Please design the wall between the incubator's insulation and its mains bay; 1,500 a year. Positions are (right, up) in mm from the chamber's axis, seen from the front.

- It enters from behind through an opening 676 wide, from −446 to +420 high, and lands on rails drilled at x = ±327, heights 0 and ±330.
- Four 16 mm spacers at (±230, ±325) carry about 200 N of chamber and slide 1.4 back when hot. The chamber is stainless steel and reaches 180 °C, which also spreads them 1.1 outward from its axis. Round each, a 22 mm spring pushes the wall forward with 30 N.
- 20 mm ports pass at (0, 335), (0, 134) and (−100, −335), and a 41.4 mm gas sensor at (38, 335).
- A 156 mm square fan unit passes at the centre.
- Heater terminals at (±262, −392) and a cut-out at (20, −340) need access.
- A spare port, which users can unplug, ends at (0, 269).

Supply, relays, control board, valve and filter mount behind, within 55 mm.

This wall locates the back of the chamber and carries the bay's electrics, so it is one sheet, cut and folded from 1.5 mm galvanised steel. It stays uncoated, which gives its two earth studs bare metal.

At 672 × 860 mm it passes the opening with 2 mm at each side and 3 mm above and below. Flanges of 10 mm along top and bottom, turned backward, stiffen it. The springs press it onto the rails, so its six screws don't carry their 120 N.

The spacers run in 18.5 mm holes, which leave the 22 mm springs a land of 1.75 mm. Cold, each hole bears some 50 N edgewise.

The hot cycle sets that size. The spacers spread 1.1 mm and a wall at 60 °C follows by only 0.2 mm, so they need 0.9 mm of play all round. Holes of 17.5 mm would give 0.75 mm, which is about 0.15 mm too little, and the spacers would jam; 18.5 mm gives 1.25 mm. Hot, the upper spacers then lift freely, and the lower two holes bear 100 N each.

Port holes are 24 mm. The sensor's 54 mm hole runs into the one beside it. Behind the spare port the sheet stays closed, so that no finger reaches the mains. The fan's window is 160 mm square. The units' screws are driven from behind, since the front can't be reached once the wall is in.

The model, in FreeCAD:

```python
"""Bulkhead, lying on its back: x is right and y is up from the chamber's axis, and z points to the incubator's front."""

import FreeCAD as App
import Part
from FreeCAD import Vector

T = 1.5
PILOT = 3.2
CLEAR = 4.5
INLET = (-138, -503)
NOZZLE = (0, 335)
PROBE = (0, 134)
SENSOR = (38, 335)
VENT = (-100, -335)
SMALL_PORTS = [NOZZLE, PROBE, VENT]
SMALL_D = 20
LARGE_D = 50
PORT_PLAY = 4
POSTS = [(x, v) for x in (-230, 230) for v in (-325, 325)]
MOTOR_WAY = 160
PLATE_SCREWS = [(x, v) for x in (-87, 87) for v in (-60, 60)]
SPACER_D = 16
SPACER_PLAY = 2.5  # the hot chamber spreads the spacers 0.9 further than the wall, to every side
BULK_W = 672
BULK_H = 860
BULK_V = -13
BULK_FLANGE = 10
BULK_SCREWS = [(x, v) for x in (-327, 327) for v in (-330, 0, 330)]
HEATERS, CUT_OUT = [(-262, -392), (262, -392)], (20, -340)
SUPPLY, SAFETY_RELAY, RELAY, BOARD = (255, -130), (160, -220), (85, -205), (220, 130)
RELAY_HOLES = [(0, -23.8), (0, 23.8)]
SINK_HOLES = [(-31, 0), (31, 0)]
BOARD_HOLES = [(a, b) for a in (-69, 69) for b in (-44, 44)]
SUPPLY_HOLES = [(-42, -58), (42, 58)]
VALVE = (INLET[0], -150)
FILTER = (INLET[0], 170)
BULK_EARTH = (200, -335)
JACKET_EARTH = (-290, -260)
BOARD_SCREWS = [(BOARD[0] + a, BOARD[1] + b) for a, b in BOARD_HOLES]
SUPPLY_SCREWS = [(SUPPLY[0] + a, SUPPLY[1] - b) for a, b in SUPPLY_HOLES]
GAS_HOLES = [(-24, 0), (24, 0)]
UNIT_SCREWS = [(x + a, v + b) for (x, v), feet in ((SAFETY_RELAY, RELAY_HOLES), (RELAY, SINK_HOLES), (VALVE, GAS_HOLES), (FILTER, GAS_HOLES)) for a, b in feet]
SENSOR_SCREWS = [(SENSOR[0], SENSOR[1] + b) for b in (-32, 32)]
MOUNTS = {"mains": (170, -400, 0), "supply": (200, -285, 0), "motor": (30, -150, 0), "relay 1": (135, -300, 90), "relay 2": (62, -300, 90),
          "heater": (-150, -300, 90), "loads 1": (-10, -420, 90), "loads 2": (-70, -360, 0), "loads 3": (-70, -200, 0), "loads 4": (-110, -90, 0),
          "loads 5": (-110, 70, 0), "loads 6": (40, 108, 270), "control": (160, -120, 180), "control top": (178, 20, 180), "24 V": (195, -130, 0),
          "24 V top": (240, 10, 0), "door tie": (305, -270, 0), "door top": (305, 10, 0), "sensors": (90, 200, 270)}  # cable saddles: place and turn


def holes(places, d):
    return [Part.makeCylinder(d / 2, 6, Vector(x, v, -3)) for x, v in places]


def window(x, v, w, h):
    return Part.makeBox(w, h, 6, Vector(x - w / 2, v - h / 2, -3))


def block(inset, r):
    """The bulkhead's envelope, moved in by inset at the top and the flanges, with its two long bends rounded."""
    box = Part.makeBox(BULK_W, BULK_H - 2 * inset, BULK_FLANGE - inset,
                       Vector(-BULK_W / 2, BULK_V - BULK_H / 2 + inset, -BULK_FLANGE))
    bends = [e for e in box.Edges
             if abs(e.CenterOfMass.z + inset) < 0.01 and abs(e.Length - BULK_W) < 0.01]
    return box.makeFillet(r, bends)


# plate with its top on z = 0 and flanges down at -y and +y
part = block(0, 2 * T).cut(block(T, T))

cuts = holes(SMALL_PORTS, SMALL_D + PORT_PLAY)
cuts += holes([SENSOR], LARGE_D + PORT_PLAY)  # the spare port stays blind, to keep fingers out of the mains bay
for places, d in ((POSTS, SPACER_D + SPACER_PLAY), (BULK_SCREWS, CLEAR), (UNIT_SCREWS + SENSOR_SCREWS + PLATE_SCREWS, PILOT), (BOARD_SCREWS, 4.2),
                  (SUPPLY_SCREWS, 2.3), ([BULK_EARTH, JACKET_EARTH], 4), ([CUT_OUT], LARGE_D + 1), ([m[:2] for m in MOUNTS.values()], 4.8)):
    cuts += holes(places, d)
cuts += [window(x, v, 76, 36) for x, v in HEATERS]
cuts.append(window(0, 0, MOTOR_WAY, MOTOR_WAY))

result = part.cut(cuts)
Part.show(result)
```
